- A lamp for 300 m depth needs its window held down on its seal. This part does that and takes the knocks at the lamp's front.
- Datum: the lamp body's front face, 42 mm across.
- Window: glass disc 27 × 4 mm, flush with that face, on an O-ring of 1.5 mm cord that must be squeezed by 0.3 mm.
- Light comes from a room 20 mm across behind the glass and spreads forward.
- Body: six M2.5 threads on a 33.5 mm circle.
- Water pressure pushes the glass inward, so only the seal's spring force and handling act outward.
- Sea water. Four lamps a vehicle, 120 pieces a year.

Glass and lamp body are flush, so a flat ring that bears on both sets the seal's squeeze by itself. The ring covers 2 mm of the glass's edge and leaves a 23 mm opening, wider than the 20 mm light room. From mid-thickness the opening flares to 27 mm, so that the rim cuts off less of the spreading light.

At 6 mm thick, the ring takes counterbores 2.5 mm deep that sink the M2.5 heads flush, and keeps 3.5 mm of metal under them. The outside matches the body's 42 mm, with a 0.8 mm chamfer on the exposed edge.

It is turned from 6061-T6, and the six holes are drilled and counterbored on the mill. It is left bright: 6061-T6 resists sea water fairly well, and a pitted ring is easily replaced. Six screws on so small a circle spread the pressure evenly over the glass.

CAD program (FreeCAD, mm):

```python
"""Bezel. z = 0 is its exposed face and z runs into the lamp; the lamp body's front face lies at z = 6."""

import math
import FreeCAD as App
import Part
from FreeCAD import Vector

CLEAR = {2: 2.4, 2.5: 2.9, 3: 3.4, 4: 4.5, 5: 5.5, 6: 6.6}
LAMP_D = 42
BEZEL_T = 6
BEZEL_BORE = 23
BEZEL_PCD = 33.5
Z = Vector(0, 0, 1)


def bolt_circle(diameter, count, start=0):
    turns = [math.radians(start + 360 * k / count) for k in range(count)]
    return [(diameter / 2 * math.cos(a), diameter / 2 * math.sin(a)) for a in turns]


def on(points, z):
    return [Vector(u, v, z) for u, v in points]


def turned(points):
    """Revolves an (r, z) outline about z."""
    corners = [Vector(r, 0, z) for r, z in points]
    face = Part.Face(Part.makePolygon(corners + corners[:1]))
    return face.revolve(Vector(0, 0, 0), Z, 360)


def holes(mouths, way, d, depth):
    return [Part.makeCylinder(d / 2, depth, p, way) for p in mouths]


BEZEL_SCREWS = bolt_circle(BEZEL_PCD, 6)

bezel = turned([(BEZEL_BORE / 2 + 2, 0), (LAMP_D / 2 - 0.8, 0), (LAMP_D / 2, 0.8), (LAMP_D / 2, BEZEL_T), (BEZEL_BORE / 2, BEZEL_T), (BEZEL_BORE / 2, 3)])
bezel = bezel.cut(holes(on(BEZEL_SCREWS, 0), Z, CLEAR[2.5], BEZEL_T))
bezel = bezel.cut(holes(on(BEZEL_SCREWS, 0), Z, 5, 2.5))

result = bezel.removeSplitter()
Part.show(result)
```
